The last gear of a micro servo is also its output shaft. Z 0 is the wheel's underside.

An eight-tooth pinion, module 0.28, 20°, profile shift +0.25 module, tip diameter 2.97 mm, drives it from 4.2 mm away, from Z -0.2 to 2.6, with a reduction of 2.75. The cover's roof has a 4.04 mm bearing bore from Z 3.35 to 3.95. Under the roof a fixed stop fills 170° on the pinion's side, radius 2.75, down to Z 2.75; travel must end 80° each way.

From below comes a potentiometer shaft, 0.8 mm, 0.2 mm end float, tip at Z 3.15, with a flat 0.2 mm from its axis over the last 1.4 mm. It steadies the gear's lower end and must follow without slack, but no end push may reach it; a gear at Z -0.2 round that shaft can take pushes.

Above Z 3.95 a horn with 28 round serrations 0.18 mm high, 3.93 mm across and 2.5 mm deep, is held by a 1.2 mm thread-forming screw that enters 2.4 mm. Worst torque 26 mN m; 200,000 a year.

Wheel, journal, stop lug and spline share one axis and one torque, so I mould them in one piece of acetal, which is strong for a moulded plastic and slides well in the bearing.

The reduction gives 22 teeth at module 0.28. At 26 mN m they carry 26 / 3.08 = 8.4 N, spread over a 2.6 mm face and eased by large root fillets; the margin is small and has to be tested. The journal is 4.0 mm, with 0.04 mm of play.

The lug is 30° wide and points away from the pinion. With the 170° stop it leaves 160° of travel. It stands 0.6 mm above the wheel and overlaps the stop by 0.45 mm.

The socket for the potentiometer's shaft is 0.02 mm tight on the flat, so the reading has no slack. It ends 0.3 mm beyond the shaft's tip, and a 1.5 mm hub below lands on the gear at Z -0.2, so pushes go there. The tight socket drags the shaft along, but only by the gear's end play of 0.15 mm, which is less than the shaft's float. The spline is 3.95 mm across, a light push fit, and stands 3.2 mm clear. Its 0.95 mm screw pilot ends 0.7 mm above the socket.

The model, in build123d:

```python
"""Output gear."""

import math
from typing import NamedTuple
from build123d import *

UPPER_SEAM = 10.3
TOWER_TOP = 16.9
WALL = 0.6
LIP_H = 0.5
DECK = UPPER_SEAM - LIP_H  # the floor under the gear train, counted from the servo's base
LEAD_IN = 0.3
SEAT_FLARE = 0.2
PRESSURE_ANGLE = 20
LAST_FILLETS = (0.4, 0.6)
BACKLASH, ROOT_PLAY = 0.025, 0.05  # the backlash comes off the wheels, so that the pinions keep their tips


def involute(angle):
    return math.tan(angle) - angle


class Teeth(NamedTuple):
    count: int
    module: float
    shift: float
    thinning: float
    tip_r: float
    root_r: float
    fillet: float

    @property
    def base_r(self):
        return self.count * self.module / 2 * math.cos(math.radians(PRESSURE_ANGLE))

    def half_angle(self, r):
        """Half the angle that a tooth takes at radius r."""
        pressure = math.radians(PRESSURE_ANGLE)
        thickness = self.module * (math.pi / 2 + 2 * self.shift * math.tan(pressure)) - self.thinning
        return math.degrees(thickness / (self.count * self.module) + involute(pressure) - involute(math.acos(min(self.base_r / r, 1))))

    def fillet_ends(self):
        """Where the root fillet touches the flank and the root circle, each as a radius and an angle from the tooth's middle."""
        radius = self.fillet * self.module
        foot_r = min(self.base_r, math.sqrt((self.root_r + radius) ** 2 - radius ** 2))
        to_centre = math.sqrt((self.root_r + radius) ** 2 - foot_r ** 2)
        flank_r = math.hypot(foot_r, to_centre - radius)
        span = math.degrees(math.atan2(to_centre, foot_r) - math.atan2(to_centre - radius, foot_r))
        return (flank_r, self.half_angle(flank_r)), (self.root_r, self.half_angle(flank_r) + span)


def stage(pinion, wheel, module, centres, shift, addenda, fillets):
    """A pinion and its wheel, which is shifted to mesh at these centres. The pinion's shift and both addenda are in modules."""
    pressure, both = math.radians(PRESSURE_ANGLE), pinion + wheel
    running = math.acos(both * module / 2 * math.cos(pressure) / centres)
    wheel_shift = (involute(running) - involute(pressure)) * both / (2 * math.tan(pressure)) - shift
    pinion_tip, wheel_tip = (pinion / 2 + shift + addenda[0]) * module, (wheel / 2 + wheel_shift + addenda[1]) * module
    return (Teeth(pinion, module, shift, 0, pinion_tip, centres - wheel_tip - ROOT_PLAY, fillets[0]),
            Teeth(wheel, module, wheel_shift, BACKLASH, wheel_tip, centres - pinion_tip - ROOT_PLAY, fillets[1]))


GEAR_CENTRES = 4.2
PINION_3, OUTPUT_WHEEL = stage(8, 22, 0.28, GEAR_CENTRES, 0.25, (1.05, 0.85), LAST_FILLETS)
FACE_1 = 0.6
FACE_2 = 0.9
FACE_3 = 0.9
OUTPUT_FACE = 2.6
WHEEL_GAP = 0.2
END_PLAY = 0.15
GATE_R, GATE_POCKET_D, GATE_POCKET_DEPTH = 2.05, 1.0, 0.25  # each wheel's gate scar lies sunk
THRUST_PAD_H = 0.15
BORE_CHAMFER = 0.1
GEAR_1_Z = DECK + THRUST_PAD_H
GEAR_2_Z = GEAR_1_Z + FACE_1 + WHEEL_GAP
GEAR_3_Z = GEAR_2_Z + FACE_2 + WHEEL_GAP
OUTPUT_Z = GEAR_3_Z + FACE_3 + WHEEL_GAP
ROOF = TOWER_TOP - WALL
SHAFT_TIP, SPLINE_D, SPLINE_TEETH, SPLINE_DEPTH = 20.1, 3.95, 28, 0.18
JOURNAL_D = 4.0
HORN_PILOT_D, HORN_PILOT_DEPTH = 0.95, 3.0
LUG_ANGLE = 30
LUG_R = 2.75
LUG_H = ROOF - END_PLAY - OUTPUT_Z - OUTPUT_FACE
THRUST_HUB_D = 1.5
THRUST_HUB_H = WHEEL_GAP
POT_SHAFT_D, POT_SHAFT_FLAT, POT_SHAFT_TIP, POT_KEY_L = 0.8, 0.2, 16.1, 1.4
KEY_PLAY, KEY_PRESS, KEY_SPARE = 0.01, 0.02, 0.3  # the output gear's socket is tight on the flat, and never bottoms
SOCKET_TOP = POT_SHAFT_TIP + KEY_SPARE
HORN_SCREW_D = 1.2
ON_BASE = (Align.CENTER, Align.CENTER, Align.MIN)
UNDER = (Align.CENTER, Align.CENTER, Align.MAX)


def level(z):
    return Plane.XY.offset(z)


def polar(r, angle):
    return r * math.cos(math.radians(angle)), r * math.sin(math.radians(angle))


def sector(z, r, middle, angle):
    """A slice of a disc about the origin."""
    with BuildSketch(level(z)) as sketch:
        with BuildLine():
            arc = CenterArc((0, 0), r, middle - angle / 2, angle)
            Polyline(arc @ 1, (0, 0), arc @ 0)
        make_face()
    return sketch.sketch


def gear_plan(z, teeth, first):
    """Spur teeth with one tooth at the angle first."""
    step, half = 360 / teeth.count, teeth.half_angle
    (fillet_r, fillet_angle), (root_r, root_angle) = teeth.fillet_ends()
    foot_r = max(teeth.base_r, fillet_r)
    flank = [foot_r + (teeth.tip_r - foot_r) * part for part in (0, 0.1, 0.3, 0.62, 1)]
    root = ((root_r, root_angle), (root_r, step / 2), (root_r, step - root_angle))
    edges = []
    for k in range(teeth.count):
        at = first + k * step
        for side in (-1, 1):
            for radii in (flank[:3], flank[2:]) if teeth.count < 17 else (flank[:1] + [sum(flank[2:4]) / 2] + flank[4:],):
                edges.append(Edge.make_three_point_arc(*(polar(r, at + side * half(r)) for r in radii)))
            if foot_r > fillet_r:
                edges.append(Edge.make_line(*(polar(r, at + side * half(foot_r)) for r in (fillet_r, foot_r))))
            along_root = polar(1, at + side * (root_angle - 90))
            edges.append(Edge.make_tangent_arc(polar(root_r, at + side * root_angle), along_root, polar(fillet_r, at + side * fillet_angle)))
        edges.append(Edge.make_three_point_arc(*(polar(teeth.tip_r, at + side * half(teeth.tip_r)) for side in (-1, 0, 1))))
        edges.append(Edge.make_three_point_arc(*(polar(r, at + angle) for r, angle in root)))
    with BuildSketch(level(z)) as sketch:
        make_face(edges)
    return sketch.sketch


def gap_toward(angle, teeth):
    return angle + 180 / teeth.count


def spline_plan(z, d):
    """The round-crested serration that the shaft and the horn share."""
    step, flank_r = 360 / SPLINE_TEETH, (d - SPLINE_DEPTH) / 2
    with BuildSketch(level(z)) as sketch:
        with BuildLine():
            for k in range(SPLINE_TEETH):
                for at, r in ((k * step, d / 2), ((k + 0.5) * step, d / 2 - SPLINE_DEPTH)):
                    ThreePointArc(polar(flank_r, at - step / 4), polar(r, at), polar(flank_r, at + step / 4))
        make_face()
    return sketch.sketch


journal_top, tip = TOWER_TOP - OUTPUT_Z, SHAFT_TIP - OUTPUT_Z
with BuildPart() as crown:  # the spline's envelope, with a lead-in for the horn
    Cylinder(SPLINE_D, tip - LEAD_IN, align=ON_BASE)
    with Locations((0, 0, tip - LEAD_IN)):
        Cone(SPLINE_D / 2 + SPLINE_DEPTH, SPLINE_D / 2 - SEAT_FLARE, LEAD_IN, align=ON_BASE)
socket_top = SOCKET_TOP - OUTPUT_Z
with BuildPart() as key:  # the socket's flat, with a lead-in
    with BuildSketch(Plane.XZ):
        flat_x, flat_z = POT_SHAFT_FLAT - KEY_PRESS, socket_top - POT_KEY_L
        Polygon((POT_SHAFT_D / 2 + KEY_PLAY, flat_z), (flat_x, flat_z + SEAT_FLARE), (flat_x, socket_top), (POT_SHAFT_D / 2 + KEY_PLAY, socket_top), align=None)
    extrude(amount=POT_SHAFT_D, both=True)
with BuildPart() as socket:  # for the potentiometer's shaft
    with Locations((0, 0, -THRUST_HUB_H)):
        Cylinder((POT_SHAFT_D + KEY_PLAY) / 2, socket_top + THRUST_HUB_H, align=ON_BASE)
        Cone(POT_SHAFT_D / 2 + BORE_CHAMFER, POT_SHAFT_D / 2, THRUST_HUB_H, align=ON_BASE)
    add(key.part, mode=Mode.SUBTRACT)
with BuildPart() as gear:
    extrude(gear_plan(0, OUTPUT_WHEEL, gap_toward(180, OUTPUT_WHEEL)), OUTPUT_FACE)
    Cylinder(JOURNAL_D / 2, journal_top, align=ON_BASE)
    extrude(sector(0, LUG_R, 0, LUG_ANGLE), OUTPUT_FACE + LUG_H)
    extrude(spline_plan(journal_top, SPLINE_D), tip - journal_top)
    add(crown.part, mode=Mode.INTERSECT)
    Cylinder(THRUST_HUB_D / 2, THRUST_HUB_H, align=UNDER)
    with Locations((0, GATE_R)):
        Hole(GATE_POCKET_D / 2, GATE_POCKET_DEPTH)
    add(socket.part, mode=Mode.SUBTRACT)
    with Locations((0, 0, tip)):
        CounterSinkHole(HORN_PILOT_D / 2, HORN_SCREW_D / 2 + 0.1, HORN_PILOT_DEPTH, 90)

result = gear.part
```
